Two steel side plates of a conveyor drive must stand parallel with their inner faces 462 mm apart. Design the member that ties them; each drive has four, so 1,200 a year.

Each plate offers one 9 mm hole per member, for an M8 screw from outside. A folded sheet guard weighing about 8 kg closes the drive from below. It is screwed to the four members with M6 screws, 170 mm either side of the middle, and must come off for service. The member's axis lies 12 mm inside the guard's outer face, and the guard is 2 mm thick. Dry indoor air.

A length of 20 mm square bar does this with no forming. Sawn to 462 mm, its ends set the distance between the plates, so the saw cut is the dimension that matters. The square section puts a flat face 10 mm from the axis, exactly where the guard lies; round bar would give the guard only a line to sit on.

Each end is tapped M8, 20 mm deep. Two M6 threads go right through, 170 mm from the middle, for the guard. They are well clear of the end threads.

The load is small, about 20 N of guard per bar, so I choose 6061-T6. The bar weighs 0.5 kg against 1.45 kg in steel, and it needs no coating indoors.

CAD program (FreeCAD, mm):

```python
"""Spreader."""

import FreeCAD as App
import Part
from FreeCAD import Vector

Y, Z = Vector(0, 1, 0), Vector(0, 0, 1)
SIDES = (-1, 1)
PLATE_T, PLATE_OUT = 5, 236
PLATE_IN = PLATE_OUT - PLATE_T
SPREADER = 20
SPREADER_TAP = 20
SPREADER_SCREW_Y = 170


def holes(part, places, d, depth):
    """Holes into the part, each against the way out of its place."""
    return part.cut([Part.makeCylinder(d / 2, depth, point, way * -1) for point, way in places])


def tapped(part, places, d, depth):
    """Blind threads, with the core hole three pitches deeper."""
    pitch = {5: 0.8, 6: 1, 8: 1.25}[d]
    part = holes(part, places, round(d - pitch, 1), depth + 3 * pitch)
    return holes(part, places, d, depth)


def make_spreader():
    part = Part.makeBox(SPREADER, 2 * PLATE_IN, SPREADER,
                        Vector(-SPREADER / 2, -PLATE_IN, -SPREADER / 2))
    part = tapped(part, [(Vector(0, s * PLATE_IN, 0), Y * s) for s in SIDES], 8, SPREADER_TAP)
    part = holes(part, [(Vector(0, s * SPREADER_SCREW_Y, SPREADER / 2), Z) for s in SIDES], 6, SPREADER)
    return part.removeSplitter()


result = make_spreader()
Part.show(result)
```
